Four of these guide a cage that moves up and down through a carriage to suit the height of a mattress. Each stands between two plates whose facing sides are 672 mm apart; each plate has a pilot bore, 30.05 mm wide and 2 mm deep, and a clearance hole for an M10 screw from its far side. A ball bush for a 30 mm shaft, 123 mm long, runs along the rod over 506 mm of travel. The heaviest press in use, 1,960 N, acts 68 mm off the cage's middle, and the four rods share that moment. The air carries textile lint. The yearly need is 160.

Balls run directly on this surface, so it must be hard and ground. I buy 30 mm hardened, chromed shafting and saw it; turning and hardening our own at 160 a year would gain nothing.

Length is 672 plus two pilots of 2 mm, so 676 mm. The ends are ground, because they set the distance between the plates and hold them parallel. Each end has an M10 thread 26 mm deep on the axis, and a 0.5 mm chamfer that leads it into its pilot and into the bush.

The off-centre press gives 1,960 N x 68 mm = 133 N m, or about 33 N m a rod. Over a section modulus of 2,651 mm³ that is 13 MPa, so strength doesn't set the diameter; the bush does. There is no shoulder or flat anywhere, which leaves the whole length free for travel.

The model, in CadQuery:

```python
"""Guide rod."""

import cadquery as cq

PLATE_T = 20
ROD_D, PILOT = 30, 2
TOP_Z = 2372
MIDDLE_Z = 1680
PITCH = {3: 0.5, 4: 0.7, 5: 0.8, 6: 1, 8: 1.25, 10: 1.5, 12: 1.75}
TAP_DRILL = {3: 2.5, 4: 3.3, 5: 4.2, 6: 5, 8: 6.8, 10: 8.5, 12: 10.2}
LEAD_IN = 0.5


def tap(body, face, m, depth):
    """A blind thread, drilled two pitches deeper."""
    return body.faces(face).workplane().cboreHole(TAP_DRILL[m], m, depth, depth + 2 * PITCH[m])


def pin(d, length, edge=LEAD_IN):
    return cq.Workplane("XY").circle(d / 2).extrude(length).faces("<Z or >Z").edges().chamfer(edge)


GUIDE_ROD_L = TOP_Z - MIDDLE_Z - PLATE_T + 2 * PILOT
ROD_THREAD = 26


def tapped_rod(d, length, m):
    rod = pin(d, length)
    rod = tap(rod, "<Z", m, ROD_THREAD)
    return tap(rod, ">Z", m, ROD_THREAD)


result = tapped_rod(ROD_D, GUIDE_ROD_L, 10)
```
